- Gear on the shaft of a 30 rpm gearmotor. It turns the first of three lead screws, pitch 5 mm, that raise and lower the ring gear of a lapping machine at about 4 mm/s.
- Heights are from the machine's bed.
- The motor hangs above. Its 15 mm shaft points down and ends at 9, with a 5 x 5 key from 12 to 40 on the side of the mesh.
- Mating gear: 30 teeth, module 3, 20° pressure angle, toothed from 23 to 44, axis 120 mm away.
- A cover surrounds the gear: inside radius 82, inside height 50. An 8 mm hole in it at height 16, opposite the mesh, is the only way in for a key.
- 20 N m, for some seconds in every load; greased.
- Yearly quantity: 60.

With 30 teeth on the mating gear and 120 mm between axes, this one has 50 teeth. It steps the motor up: 30 x 50/30 x 5 = 250 mm a minute, or about 4 mm/s.

The load is small. 20 N m at 75 mm is 267 N, and over 20 mm of face that bends a tooth with about 267/(20 x 3 x 0.4) = 11 MPa. C45 is hobbed and left unhardened.

The shaft hangs down, so nothing but a screw keeps the gear from dropping off. The gear therefore has a 36 mm hub below its teeth, 14 mm high, with an M6 set screw 7 mm above its foot. That puts the screw at height 16, in line with the hole in the cover, and it presses on the shaft opposite the key. The hub also lifts the teeth to 23 to 43, level with the mating gear.

The part in CadQuery (millimetres):

```python
"""Lift pinion. z = 0 is its foot, 9 above the machine's bed; the mesh is toward +x."""

from math import acos, atan2, cos, degrees, hypot, pi, radians, sin, tan
import cadquery as cq

LEAD_IN = 1
SHOULDER_R = 0.8
BACKLASH = 0.05
LIFT_MODULE = 3
LIFT_MOTOR_TEETH = 50
LIFT_SHAFT_D = 15
SET_SCREW_H = 7
KEYS = {15: (5, 5)}  # DIN 6885
HUB_D = 36
HEIGHT = 34
TEETH_Z = 14


def polar(r, angle):
    return r * cos(radians(angle)), r * sin(radians(angle))


def keyway_floor(d):
    return d / 2 + 0.4 * KEYS[d][1] + 0.2


def gear_outline(plane, module, teeth):
    """20 degree involute teeth, one centred on +x."""
    pitch_r = module * teeth / 2
    base_r = pitch_r * cos(radians(20))

    def involute(r):
        angle = acos(min(base_r / r, 1))
        return r, (pi / 2 - BACKLASH) / teeth + tan(radians(20)) - radians(20) - tan(angle) + angle

    def root(slope):  # traced by the hob's corner, of a quarter module's radius
        roll = module / tan(radians(slope))
        u, v = polar(module / 4, slope)
        return hypot(roll + u, pitch_r - module - v), pi / teeth - atan2(roll + u, pitch_r - module - v) + (roll - 0.18 * module) / pitch_r

    flank = [root(90), root(45), root(20), involute(pitch_r), involute(pitch_r + module)]
    root_r, root_half = flank[0]
    tip_r = flank[-1][0]

    outline = plane.moveTo(*polar(root_r, -degrees(root_half)))
    for k in range(teeth):
        centre = 360 * k / teeth
        up = [polar(r, centre - degrees(half)) for r, half in flank]
        down = [polar(r, centre + degrees(half)) for r, half in flank[::-1]]
        following = polar(root_r, 360 * (k + 1) / teeth - degrees(root_half))
        outline = (
            outline
            .threePointArc(up[1], up[2])
            .threePointArc(up[3], up[4])
            .threePointArc(polar(tip_r, centre), down[0])
            .threePointArc(down[1], down[2])
            .threePointArc(down[3], down[4])
            .threePointArc(polar(root_r, centre + 180 / teeth), following)
        )
    return outline.close()


# Teeth on a hub that starts at 0
gear = gear_outline(
    cq.Workplane("XY", origin=(0, 0, TEETH_Z)), LIFT_MODULE, LIFT_MOTOR_TEETH
).extrude(HEIGHT - TEETH_Z)
hub = cq.Workplane("XY").circle(HUB_D / 2).extrude(TEETH_Z)
bore = cq.Workplane("XY").circle(LIFT_SHAFT_D / 2).extrude(HEIGHT)
body = gear.union(hub).cut(bore)

# Square edges get a lead-in, the square shoulder a radius
body = body.faces("<Z").edges().chamfer(LEAD_IN)
body = body.edges(cq.selectors.NearestToPointSelector((0, 0, HEIGHT))).chamfer(LEAD_IN)
body = body.edges(cq.selectors.NearestToPointSelector((0, 0, TEETH_Z))).fillet(SHOULDER_R)

keyway = cq.Workplane("XY").box(
    keyway_floor(LIFT_SHAFT_D), KEYS[LIFT_SHAFT_D][0], HEIGHT, centered=(False, True, False)
)
set_screw = cq.Workplane("YZ").center(0, SET_SCREW_H).circle(6 / 2).extrude(-HUB_D)

result = body.cut(keyway).cut(set_screw)
```
